Wanted for a micro servo: a lever on which modellers can drill their own link holes at any angle, out to 8 mm from the axis. It should also come with ready holes for 0.8 mm wire in four directions at 90°, at two radii between 5 and 8 mm.

The output that carries it is a 20-tooth spline, Ø3.9 with 0.2 mm deep teeth. From its top face, Z 0, it reaches down to Z −3, and its first 0.5 mm is tapered. The case lies below Z −3.2. A 1.7×4 mm screw with a Ø3×1.3 head clamps the lever.

Worst load: 0.177 N·m of stall torque through a single link, for seconds. Expect dry and damp air and a yearly run of 500,000.

Drilling at any angle calls for a full disc. It is 18.8 mm across, so a 1 mm hole drilled at 8 mm still has 0.9 mm of rim outside it. At 1.6 mm thick it drills easily.

The ready holes are 1 mm, at 5.2 and 7.4 mm in each of the four directions. Stall at the inner one is 0.177 / 0.0052 = 34 N, which presses a 0.8 mm wire on the hole with 34 / (0.8 × 1.6) = 27 MPa. Plain PA6 bears that for a short stall.

A Ø5.8 hub points down over the spline. A 0.35 mm fillet joins it to the disc, where an off-centre pull bends the part most. The socket is moulded on a splined core pin, 2.3 mm deep and 0.01 mm tight a side, so it fits without play. The screw's head sits in a 0.6 mm recess on top.

The model, in CadQuery:

```python
"""Disc horn, drawn upside down: its top face is z = 0 and the hub points to +Z. The spline's top face, Z 0 in the brief, comes to z = 1.2."""

import math
import cadquery as cq

LEAD_IN = 0.1
SPLINE_D = 3.9
SPLINE_NOSE = 0.4
SPLINE_TEETH, SPLINE_DEPTH = 20, 0.2
HUB_D, HUB_H, ARM_T, ARM_EDGE = 5.8, 3.5, 1.6, 0.35
SOCKET_DEPTH, SOCKET_GRIP = 2.3, 0.01  # tight a side on the 20-tooth spline: it pushes on with about 15 N
HORN_HOLE_D, HORN_RECESS_D, HORN_RECESS_DEPTH = 1.9, 3.4, 0.6
LINK_D, LINK_PITCH, LINK_FIRST = 1.0, 2.2, 4.4  # link holes
DISC_D = 18.8
HUB_EDGE = 0.25
DISC_LINK_R = 7.4


def polar(r, degrees):
    return r * math.cos(math.radians(degrees)), r * math.sin(math.radians(degrees))


def spline_outline(z, play=0.0):
    step, tip, root = 360 / SPLINE_TEETH, SPLINE_D / 2 + play, SPLINE_D / 2 - SPLINE_DEPTH + play
    tooth = [(root, -0.4), (tip, -0.12), (tip, 0.12), (root, 0.4)]
    points = [polar(r, (k + part) * step) for k in range(SPLINE_TEETH) for r, part in tooth]
    return cq.Workplane("XY", origin=(0, 0, z)).polyline(points).close()


def link_holes(count, reach):
    steps = int((reach - LINK_FIRST) / LINK_PITCH) + 1
    return [polar(reach - k * LINK_PITCH, 360 / count * n) for n in range(count) for k in range(steps)]


def hub_radius(z):
    """The hub tapers by 1 degree from the middle of the disc."""
    return HUB_D / 2 - (z - ARM_T / 2) * math.tan(math.radians(1))


def horn(links):
    part = (
        cq.Workplane("XZ")
        .polyline([
            (0, 0),
            (DISC_D / 2, 0),
            (DISC_D / 2, ARM_T),
            (hub_radius(ARM_T), ARM_T),
            (hub_radius(HUB_H), HUB_H),
            (0, HUB_H),
        ])
        .close()
        .revolve(360, (0, 0), (0, 1))
    )
    part = part.edges(cq.selectors.RadiusNthSelector(1)).fillet(ARM_EDGE)  # foot of the hub
    part = part.edges(cq.selectors.RadiusNthSelector(-1)).fillet(ARM_EDGE)  # both rims of the disc
    part = part.edges(">Z").fillet(HUB_EDGE)

    part = part.cut(spline_outline(HUB_H, -SOCKET_GRIP).extrude(-SOCKET_DEPTH))
    lead_in_r = SPLINE_D / 2 + LEAD_IN
    part = part.cut(  # lead-in
        cq.Workplane(obj=cq.Solid.makeCone(
            lead_in_r, lead_in_r - SPLINE_NOSE, SPLINE_NOSE, cq.Vector(0, 0, HUB_H), cq.Vector(0, 0, -1)
        ))
    )
    recess_r = HORN_RECESS_D / 2
    part = part.cut(
        cq.Workplane(obj=cq.Solid.makeCone(
            recess_r, recess_r - HORN_RECESS_DEPTH * math.tan(math.radians(3)), HORN_RECESS_DEPTH
        ))
    )
    part = part.cut(cq.Workplane("XY").circle(HORN_HOLE_D / 2).extrude(HUB_H))
    return part.cut(cq.Workplane("XY").pushPoints(links).circle(LINK_D / 2).extrude(HUB_H))


result = horn(link_holes(4, DISC_LINK_R))
```
